We need the magnetic ring for a 2500/5 A measuring transformer, class 0.5S at 10 VA and 50 Hz. The conductor passes once through the middle; 499 secondary turns go round the ring. The secondary loop is 0.4 ohm of burden plus the winding, 0.35 ohm cold and 0.45 ohm warm. The core must saturate below five times rated current, to spare the meter.

It lies in an annular insulating trough with clear diameters of 120.6 and 129.9 mm. The trough is 18.6 mm deep between its floors, and each floor has crush pips 0.3 mm high. The wire's pull is borne by the trough, not by the ring. Quantity: 20,000 a year.

Class 0.5S leaves little room for magnetising current, so the ring has no joint. Grain-oriented strip, 0.27 mm thick and 18 wide, is wound on a mandrel so that the flux follows the rolling direction all the way round. Both ends are spot-welded. An anneal then removes the winding stress, which would raise the magnetising current.

The ring measures 121 x 129.5 x 18 mm and slips into the trough with the pips just touching. Its section is 4.25 x 18 = 76.5 mm², about 73 mm² of it steel. Warm, the loop needs 5 x 0.85 = 4.25 V, which takes 4.25 / (4.44 x 50 x 499 x 73e-6) = 0.53 T; cold it is 0.46 T. With saturation near 2 T, the limit comes at roughly four times rated current. A much thicker ring would miss the limit of five.

CAD program (OpenSCAD, mm):

```openscad
// Core.

$fn = 256;

CORE_ID = 121;
CORE_OD = 129.5;
CORE_W = 18;

eps = 0.01;

module core() {
    difference() {
        cylinder(d = CORE_OD, h = CORE_W, center = true);
        cylinder(d = CORE_ID, h = CORE_W + 2 * eps, center = true);
    }
}

core();
```
